Four of these hold a heated optical bench in a radiometer, 20 mm from the ends of four posts on its front plate, 160 a year in all. The posts are 8 across, with M3 threads 7.5 deep. The bench is 8 thick, weighs about 0.5 kg with its instruments and is kept at 35 °C by a 12 W heater, while the plate may be at −20 °C. During alignment the bench slides 0.6 mm either way along slots 5 wide, guided by two of the four; set screws at half its thickness push against these two. An M3 screw with a 9 mm washer then clamps it from behind. Nothing may shift afterwards.

Heat decides the material. A 6 mm stainless shank 20 long passes 0.016 × 28.3/20 × 55 = 1.25 W, so four lose 5 W of the heater's 12. Aluminium would lose about 50 W, and in such frost the bench would never reach 35 °C.

I turn it in one piece. An M3 stud 6 long, with a run-out groove, goes into the post. At 18 mm the shank grows to a collar 8 across and 2 thick, which gives the bench a broad seat. Beyond it a pilot of 4.96 slides in the 5 mm slot and takes the set screw's push. It is 7.5 long, half a millimetre less than the bench, so the washer clamps the bench and not the pilot. The pilot is tapped M3. A 2 mm cross hole at half height takes a tommy bar for tightening.

The part in CadQuery (millimetres):

```python
"""Bench standoff. Slim and of stainless steel, it passes little of the bench's heat. Its pilot guides the bench; a tommy bar tightens it."""

import cadquery as cq

PITCH = {2: 0.4, 2.5: 0.45, 3: 0.5, 4: 0.7, 5: 0.8, 8: 1.25}
SLIP = 0.04  # a spigot is this much under its bore
STANDOFF_STUD = 6
BENCH_POST = 20
STANDOFF_D, STANDOFF_COLLAR_D, STANDOFF_COLLAR_T, STANDOFF_PILOT_D, STANDOFF_PILOT_L, STANDOFF_BAR_D, STANDOFF_RELIEF = 6, 8, 2, 5, 7.5, 2, (1.5, 0.35)


def tapped(work, size, depth):
    """A blind thread, with its core hole two pitches deeper."""
    return work.cboreHole(size - PITCH[size], size, depth, depth + 2 * PITCH[size])


def relief(diameter, z, way, width, deep):
    """Corners of the run-out groove of a male thread that starts at z, on a shoulder."""
    return [(diameter - 2 * deep, z), (diameter - 2 * deep, z + way * width), (diameter, z + way * width)]


def standoff_blank():
    collar, end, pilot = BENCH_POST - STANDOFF_COLLAR_T, BENCH_POST + STANDOFF_PILOT_L, STANDOFF_PILOT_D - SLIP
    corners = [(0, -STANDOFF_STUD), (3, -STANDOFF_STUD), *relief(3, 0, -1, *STANDOFF_RELIEF)[::-1], (STANDOFF_D, 0), (STANDOFF_D, collar), (STANDOFF_COLLAR_D, collar),
               (STANDOFF_COLLAR_D, BENCH_POST), (pilot, BENCH_POST), (pilot, end), (0, end)]
    return (
        cq.Workplane("XZ")
        .polyline([(d / 2, z) for d, z in corners])
        .close()
        .revolve(360, (0, 0, 0), (0, 1, 0))
        .faces("<Z or >Z")
        .edges()
        .chamfer(0.3)
    )


standoff = tapped(standoff_blank().faces(">Z").workplane(), 3, STANDOFF_PILOT_L)
bar_hole = cq.Workplane("YZ", origin=(0, 0, BENCH_POST / 2)).circle(STANDOFF_BAR_D / 2).extrude(STANDOFF_D, both=True)

result = standoff.cut(bar_hole)
```
